Two folding arms each end in a flat X-ray detector. This piece joins detector, arm and cover; two a machine, 800 a year. Datum: the detector's centre.

The detector is 480 mm square, weighs up to 22 kg, lies flat on the piece and has M6 threads on a 440 square. The arm's wrist meets the other side, centred 185 to the left and 45 below as seen from the detector's side. Its face is 140 wide and 70 high, with four M8 threads 100 by 34 apart.

A cable passes 95 below the wrist's centre and needs a 32 mm hole.

A thin plastic cover slips over the edges. On one arm its opening narrows to 566.2 mm square, with corner radii of 22; on the other it narrows to 566.2 between the screwed edges and is longer than the piece the other way. Its M4 screws enter the upper and lower edges, 188.7 to each side of the middle.

The arm turns the detector to any attitude. Light weight helps, because every kilogram loads three joints.

Light and flat points to aluminium, so I take 10 mm 6061 plate, laser-cut, drilled, tapped and black anodised. It is 566 mm square, 0.2 under the cover's opening, with 24 mm corners that clear the cover's 22. It weighs about 8.6 kg.

Ten millimetres is also what the fixings want. The M4 threads run 12 mm into the middle of the edges. The four M8 wrist screws go in from the detector's side, and the detector lies over them, so their heads must be sunk; the countersinks leave 5.5 mm beneath.

Detector, plate and cover weigh about 33 kg. When that acts square to the plate, it bends the section beside the wrist with 37 N m. Even if only a strip as high as the wrist's face, 70 mm, carried it, the stress would be 32 MPa.

Four 6.6 mm holes take the detector's screws from behind, and the cable has its 32 mm hole.

CAD program (build123d, mm):

```python
"""Panel back plate."""

from math import cos, radians, sin
from build123d import *

ISO = 1295
ARM_Z = 1285
HAND_DUCT = 95
WRIST_H = 70
WRIST_BOLTS = (100, 34)
BACK_T = 10
BEAM_RISE = ISO - ARM_Z + WRIST_H // 2  # the detector's centre lies this far over the wrist's
PANEL = 566
PANEL_OFFSET = (185, BEAM_RISE)
DETECTOR_BOLTS = 440
HAND_DUCT_D = 32
HIGH = (Align.CENTER, Align.CENTER, Align.MAX)
Z = Vector(0, 0, 1)
SIDES = (-1, 1)


def frame(origin, z_dir=Z, x_dir=None):
    """A place whose Z points along z_dir."""
    return Location(Plane(origin, x_dir=x_dir, z_dir=z_dir))


def polar(radius, angle, centre=(0, 0)):
    return centre[0] + radius * cos(radians(angle)), centre[1] + radius * sin(radians(angle))


def corners(width, height, centre=(0, 0)):
    return [(centre[0] + i * width / 2, centre[1] + j * height / 2) for i in SIDES for j in SIDES]


def blind_holes(places, diameter, depth):
    """Holes that run in along -Z of each place."""
    with Locations(*places):
        Cylinder(diameter / 2, depth, align=HIGH, mode=Mode.SUBTRACT)


def holes(diameter, points=((0, 0),)):
    with Locations(*points):
        Circle(diameter / 2, mode=Mode.SUBTRACT)


def on_top(place, points, z=0):
    return [place * Pos(u, v, z) for u, v in points]


def edge_holes(points, thickness):
    """Places in the edge of a plate, from (u, v, angle of the edge's normal)."""
    return [frame((u, v, thickness / 2), (*polar(1, angle), 0), Z) for u, v, angle in points]


CLEAR = {3: 3.4, 4: 4.5, 5: 5.5, 6: 6.6, 8: 9, 10: 11, 12: 13.5, 16: 17.5, 20: 22}


def countersinks(places, size, depth):
    with Locations(*places):
        Cylinder(CLEAR[size] / 2, depth, align=HIGH, mode=Mode.SUBTRACT)
        Cone(0.2 * size, 1.12 * size, 0.92 * size, align=HIGH, mode=Mode.SUBTRACT)


def panel_screws(out=0):
    """In the edges of an imager's back plate."""
    return edge_holes([(u * PANEL / 3, v * (PANEL / 2 + out), v * 90) for u in SIDES for v in SIDES], BACK_T)


wrist = (-PANEL_OFFSET[0], -PANEL_OFFSET[1])
with BuildPart() as part:
    with BuildSketch():
        RectangleRounded(PANEL, PANEL, 24)
        holes(CLEAR[6], corners(DETECTOR_BOLTS, DETECTOR_BOLTS))
        holes(HAND_DUCT_D, [(wrist[0], wrist[1] - HAND_DUCT)])
    extrude(amount=BACK_T)
    countersinks(on_top(Pos(), corners(*WRIST_BOLTS, wrist), BACK_T), 8, BACK_T)
    blind_holes(panel_screws(), 4, 12)

result = part.part
```
